This flange takes the output of a robot joint's gear, 181 N m at peak in torque or bending, into the collar of the next link. From the collar's shoulder (z = 0, a ring 90 to 100 mm in diameter, z toward the gear) the collar's 100 mm bore reaches to z = 16.5, and at z = 10 its wall has four 6 mm dowel holes, the first at 0°, and twelve countersunk M4 holes, the first at 15°; the gear's output ring, 85 mm across and 8 mm thick with twelve M4 threads on 77 mm and a 64 mm bore, starts at z = 6, a 47 x 7 mm bearing lies from z = -1 to 6 with a preload washer 0.8 mm high behind it, and a 17 mm cable tube on the axis must be held. Grease must stay in the gear, and 900 are needed a year.

Everything here is round about one axis, so the flange is turned, and bearing seat, gear pilot and spigot can be kept true to each other. I use 7075-T6 because the radial screws and dowels sit in a wall only 7.5 mm thick. At peak torque each dowel carries 181 / (4 x 0.05 m) = 905 N, and in bending two of them carry 181 / 0.1 m = 1,810 N.

The spigot is 99.98 mm across, 0.02 mm less than the collar's bore. Inside it an 85 mm pilot centres the gear's ring on a 6 mm web. Twelve M4 screws of 3.5 kN each hold 12 x 3,500 x 0.15 x 0.0385 m = 243 N m by friction, more than the peak.

A groove for a 1 mm O-ring, 68 mm in diameter, fits between the ring's bore and the screws. The bearing's pocket is 7.8 mm deep, to take the washer as well. A hub reaches 6 mm past the shoulder, which gives the tube a bonded seat about 4 mm long.

CAD program (OpenSCAD, mm):

```openscad
/* Large output flange. The collar's shoulder, z = 0 in the brief, lies at z = -79 here; z points toward the gear in both. */

$fn = 96;
TURNED_FN = 288;
eps = 0.2;

PIN_PRESS = 0.02;
LEAD_IN = 0.5;
CLEARANCE = 4.5;  // for M4

reach = 79;  // to the seam at the output
collar = 17;  // length of the collar that takes the next flange or link
socket_d = 100;
ring = 5;  // width of the seam ring
collar_screws = 12;
dowel = 6;  // diameter of the collar's dowels
screw = 4;  // thread of the gear's and the collar's screws
web = 6;  // of the output flange
hub = 6;  // how far the flange's hub stands past the seam
spline_d = 85;
spline_pcd = 77;
spline_screws = 12;
bearing_d = 47;
flange_seal_d = 68;

BEARING_WIDTH = 7;
PRELOAD_WASHER = 0.8;
SEAM_PLAY = 0.02;
SEAM_DOWELS = 4;
LIP_ROOM = 2;
SEAL_GROOVE = 1.5;
SEAL_DEPTH = 0.8;
TUBE_D = 17;

collar_step = collar - LIP_ROOM;
collar_end = collar - 0.5;
collar_screw = (ring + collar_step) / 2;
face = -reach + web;

// Half the cross-section, from (radius, z) corners.
module output_flange_profile() {
    seam = -reach;
    hub_end = -reach - hub;
    end = -reach + collar_end;
    rim = (socket_d - SEAM_PLAY) / 2;
    pilot = spline_d / 2;
    pocket = bearing_d / 2;
    floor_z = face - BEARING_WIDTH - PRELOAD_WASHER;

    polygon([
        [TUBE_D / 2 + 0.3, hub_end], [pocket - 1, hub_end],
        [pocket + 2.5, hub_end + 3.5], [pocket + 2.5, seam],
        [rim - LEAD_IN, seam], [rim, seam + LEAD_IN],
        [rim, end], [pilot + LEAD_IN, end],
        [pilot, end - LEAD_IN], [pilot, face],
        [pocket + LEAD_IN, face], [pocket, face - LEAD_IN],
        [pocket, floor_z], [TUBE_D / 2, floor_z],
        [TUBE_D / 2, hub_end + 0.3]
    ]);
}

module seal_groove() {
    translate([0, 0, face - SEAL_DEPTH])
        rotate_extrude($fn = TURNED_FN)
            translate([(flange_seal_d - SEAL_GROOVE) / 2, 0])
                square([SEAL_GROOVE, SEAL_DEPTH + eps]);
}

module spline_holes() {
    for (k = [0 : spline_screws - 1])
        rotate([0, 0, 360 * (k + 0.5) / spline_screws])
            translate([spline_pcd / 2, 0, face - web - eps])
                cylinder(d = CLEARANCE, h = web + 2 * eps);
}

// A hole through the collar's wall, square to the axis.
module radial_hole(d, angle) {
    bottom = spline_d / 2 - 0.5;
    rotate([0, 0, angle])
        translate([bottom, 0, -reach + collar_screw])
            rotate([0, 90, 0])
                cylinder(d = d, h = socket_d / 2 - bottom + eps);
}

difference() {
    rotate_extrude($fn = TURNED_FN)
        output_flange_profile();

    seal_groove();
    spline_holes();

    for (k = [0 : collar_screws - 1])
        radial_hole(screw, 360 * (k + 0.5) / collar_screws);

    for (k = [0 : SEAM_DOWELS - 1])
        radial_hole(dowel - PIN_PRESS, 360 * k / SEAM_DOWELS);
}
```
